- It closes the rear of a gear housing and carries the shaft's rear bearing.
- Datum: the housing's rear face and the shaft axis.
- Opening to fill: pear-shaped, 14.2 mm radius above the axis, 22 below, sides sloping 20 degrees, 6 mm corner radii where they meet the lower arc.
- Round it, a recess 2.8 mm deep for a 48 mm flange with two ears of 6.5 mm radius; M4 threads 26.5 above and below the axis.
- Bearing: pressed cup 21 mm outside, 16 long, up to 4.2 kN sideways. Shaft end 6.5 mm in from the datum.
- A thrust washer's face lies 22.5 mm in; it needs 0.1 mm of play.
- Nothing may stand out, as the face may be bolted to a flat plate.
- Grease inside; 500 a year.

4.2 kN must reach the housing without loading two small screws. The plug therefore fills the pear-shaped opening with only 0.02 mm of play on each side. It passes the load on directly, and its shape also fixes the angle. The screws only hold the cover in.

The plug ends 22.4 mm in, which leaves the thrust washer its 0.1 mm. The bearing seat is bored 17 mm deep from that end, so the cup can sit just below the surface. A closed floor 5.4 mm thick remains and keeps the grease in without a shaft seal.

The flange is 2.8 mm thick and lies flush in its recess; countersinks take the M4 heads.

It is milled from 6061-T6. Plug and bearing seat are cut in one set-up, because any offset between them would tilt the shaft. Anodising matches the housing.

CAD program (CadQuery, mm):

```python
"""Bearing cover. Its outer face lies on z = 0, with Z into the housing and +X up; its plug fills the block's opening, which centres and clocks it, and carries the rear bearing."""

from math import acos, cos, degrees, radians, sin, tan
import cadquery as cq

LEAD_IN = 0.5
SEAL_LEAD_ANGLE = 30  # for the bearing cup's lead-in
BLOCK_WIDTH = 67
BLOCK_SIDE = BLOCK_WIDTH / 2
WAY_WIDTH = 22
CHAMBER_D, CHAMBER_SIDE = 44, WAY_WIDTH / 2  # round the teeth, greased for life
OPENING_BACK, OPENING_CORNER, OPENING_SLOPE = 14.2, 6, 20  # the pear-shaped opening: radius above the axis, corner radius, slope of the sides
REAR_BEARING = (15, 21, 16, 20)
CUP_PRESS = 0.03
CUP_LEAD = 0.4
REAR_SEAT_DEPTH = REAR_BEARING[2] + 1
END_PLAY = 0.1
FLANGE_D, COVER_FLANGE, PLUG_PLAY = 48, 2.8, 0.02  # the plug's play on each side in the opening
COVER_HEIGHT = BLOCK_SIDE - CHAMBER_SIDE - END_PLAY
EAR_PITCH = 53
EAR_RADIUS = 6.5
COVER_HOLE, COVER_SINK = 4.5, 9.2
CUP_FLARE = CUP_LEAD * tan(radians(SEAL_LEAD_ANGLE))


def half_section(points):
    """The half section of a round piece from (radius, height) corners, to be revolved about Z."""
    return cq.Workplane("XZ").polyline(points).close()


def cup_seat(bearing, depth):
    """What the seat of a drawn cup takes away below z = 0, with its lead-in."""
    r = (bearing[1] - CUP_PRESS) / 2
    section = half_section([(0, 0), (r + CUP_FLARE, 0), (r, -CUP_LEAD), (r, -depth), (0, -depth)])
    return section.revolve(360, (0, 0), (0, 1))


def flange_path(offset):
    """The cover's flange, a round body with two ears along X: corners counter-clockwise, with the radius of the arc that ends there."""
    body, ear, angle = FLANGE_D / 2 + offset, EAR_RADIUS + offset, acos((FLANGE_D - 2 * EAR_RADIUS) / EAR_PITCH)
    body_x, body_y, ear_x, ear_y = body * cos(angle), body * sin(angle), EAR_PITCH / 2 + ear * cos(angle), ear * sin(angle)
    return [(0, -body), (body_x, -body_y, body), (ear_x, -ear_y), (ear_x, ear_y, ear), (body_x, body_y), (-body_x, body_y, body),
            (-ear_x, ear_y), (-ear_x, -ear_y, ear), (-body_x, -body_y), (0, -body, body)]


def polar(radius, angle, centre=(0, 0)):
    return centre[0] + radius * cos(radians(angle)), centre[1] + radius * sin(radians(angle))


def opening_path(offset):
    """The block's rear opening, counter-clockwise, with its wide end toward -X."""
    back, wide, corner = OPENING_BACK + offset, CHAMBER_D / 2 + offset, OPENING_CORNER + offset
    side = 90 - OPENING_SLOPE
    turn = side + degrees(acos((back - corner) / (wide - corner)))
    return [(back, 0), (*polar(back, side), back), polar(corner, side, polar(wide - corner, turn)), (*polar(wide, turn), corner), (*polar(wide, -turn), wide),
            (*polar(corner, -side, polar(wide - corner, -turn)), corner), polar(back, -side), (back, 0, back)]


def outline(path):
    """The closed wire along a path of corners; a third number is the radius of the arc that ends there, negative if it turns clockwise."""
    wire = cq.Workplane("XY").moveTo(*path[0])
    for x, y, *radius in path[1:]:
        if radius:
            wire = wire.radiusArc((x, y), -radius[0])
        else:
            wire = wire.lineTo(x, y)
    return wire.close()


plug = outline(opening_path(-PLUG_PLAY)).extrude(COVER_HEIGHT).faces(">Z").edges().chamfer(LEAD_IN)

cover = (
    outline(flange_path(0))
    .extrude(COVER_FLANGE)
    .union(plug)
    .cut(cup_seat(REAR_BEARING, REAR_SEAT_DEPTH).translate((0, 0, COVER_HEIGHT)))
    .faces("<Z")
    .workplane(origin=(0, 0, 0))
    .pushPoints([(end * EAR_PITCH / 2, 0) for end in (-1, 1)])
    .cskHole(COVER_HOLE, COVER_SINK, 90)
)

result = cover
```
